- Carries one side of a tilting camera ball on its bearing; 200 a year, two in each drone.
- Datum: tilt axis and the outer face of the camera cradle, mm outward.
- The cradle has a 14 bore in a 2 wall and four M2 threads on a 32.6 circle.
- The ball's shell bears at 11 outward. M2 screws pass through it and this part into the cradle.
- A bearing, 5 × 10 × 4, sits with its inner end at 0.5.
- Outside the bearing goes a ring, 27.96 outside and 5.5 long, starting at 5: a motor's rotor on one side, an encoder's magnet on the other. The fixed stator inside leaves a gap of only 0.3.
- Bearing and ring are glued into their seats.
- Torque 0.04 N·m peak; about 12 N in a hard landing.

A 0.3 mm motor gap decides how this is made: bearing seat and rotor seat are bored in one chucking, so they run true to each other. Turned 6061-T6 holds that; a printed part wouldn't without machining.

The same hub serves motor and encoder, since both rings have one size, so the shop sets up once.

A 13.9 mm spigot, 1.8 long, centres it in the cradle. The bearing sits in a 10.03 mm bore against a shoulder with an 8.6 mm hole, which leaves the inner ring free. The ring's seat is 28 mm, with a shallow relief between the two seats.

The outside is 37 mm. That leaves a 4.5 mm rim, just enough for four 2.2 mm screw holes with at least 1.1 mm of metal on either side. The rim's end is the face that the ball's shell is clamped to.

The model, in build123d:

```python
"""Tilt hub. Z points outward from the spigot's inner end; the brief's datum, the cradle's outer face, is at Z = 1.8."""

import math
from build123d import *

HUB_PCD = 32.6
TILT_HUB = [(6.65, 0), (6.95, 0.3), (6.95, 1.8), (18.5, 1.8), (18.5, 12.5), (18.2, 12.8)], [(14.3, 12.8), (14, 12.5), (14, 6.8), (12, 6.8), (12, 6.3), (5.3, 6.3), (5.015, 6), (5.015, 2.3), (4.3, 2.3), (4.3, 0)]


def way(angle):
    return Vector(math.cos(math.radians(angle)), math.sin(math.radians(angle)))


def turned(outline):
    """A piece revolved about Z from its outside and its bore."""
    with BuildPart() as piece:
        with BuildSketch(Plane.XZ):
            Polygon(*outline[0], *outline[1], align=None)
        revolve(axis=Axis.Z)
    return piece.part


def circle_of(diameter, count, start=45):
    return [way(start + 360 * k / count) * diameter / 2 for k in range(count)]


outline = TILT_HUB
diameter = HUB_PCD
count = 4
d = 2.2
start = 45

with BuildPart() as piece:
    add(turned(outline))
    with Locations(*circle_of(diameter, count, start)):
        Cylinder(d / 2, 100, mode=Mode.SUBTRACT)

result = piece.part
```
